Behind the belly of a talking plush toy, a 40 mm speaker needs at least 25 cm3 of closed air at its back. The speaker lies in a guard whose flat rear face is 45 mm across, with 1.8 mm holes in three 6 mm ears, evenly spaced on a 49 mm circle. A soft foam ring, 40 mm outside and 34.8 inside, stands 0.9 mm proud of that face and must be pressed level with it. The speaker's 17 mm magnet stands out 2.2 mm. Foam all round leaves a room 58 mm wide near the guard, which narrows to 42 mm from about 10 mm back and ends some 46 mm back. Two 1.3 mm leads must leave at the far end without an air leak. One unit is needed, for indoor use.

The room is narrow and deep, so the air has to be found in length. The cup is a 2 mm PETG wall round a 34.8 mm bore, 38.8 mm outside, which passes the 42 mm gap. The bore runs straight for 27 mm and then closes in a cone, 44 mm overall. That holds 25.7 + 5.5 = 31 cm3, before the magnet takes its small share.

The cone stands at 45 degrees, so the cup can be printed solid on its rim with no support inside to break out through the open rim. Printing on the rim also leaves the sealing face flat.

A 3 mm flange presses the foam ring level all round. Three small ears on it carry 2.6 mm clearance holes for screws, which keeps the flange round elsewhere.

The cone ends in a 3 mm hole that just takes both leads side by side, and hot glue seals it.

The part in build123d (millimetres):

```python
"""Speaker cup. Rim on z = 0. It closes the room behind the speaker, and hot glue seals the leads in its tip"""

from build123d import *

SPEAKER_D = 40
SPEAKER_RIM = 2.6
SPEAKER_OPEN = SPEAKER_D - 2 * SPEAKER_RIM
CUP_D, CUP_FLANGE, CUP_WALL, CUP_SCREWS, CUP_BOSS_D = 45, 3, 2, 49, 6
CUP_DEPTH, CUP_L, CUP_OUTLET = 27, 44, 3  # 30 cm3 behind the cone


def flange_outline(hole):
    with BuildSketch() as outline:
        Circle(CUP_D / 2)
        with PolarLocations(CUP_SCREWS / 2, 3, 90):
            Circle(CUP_BOSS_D / 2)
            Circle(hole / 2, mode=Mode.SUBTRACT)
    return outline.sketch


bore, outlet = SPEAKER_OPEN / 2, CUP_OUTLET / 2
slope = bore - outlet  # the roof stands at 45 degrees
with BuildPart() as cup:
    with BuildSketch(Plane.XZ):
        Polygon((bore, 0), (bore + CUP_WALL, 0), (bore + CUP_WALL, slope - CUP_L), (outlet + CUP_WALL, -CUP_L), (outlet, -CUP_L), (outlet, -CUP_DEPTH - slope), (bore, -CUP_DEPTH), align=None)
    revolve(axis=Axis.Z)
    with BuildSketch():
        add(flange_outline(2.6))
        Circle(bore, mode=Mode.SUBTRACT)
    extrude(amount=-CUP_FLANGE)

result = cup.part
```
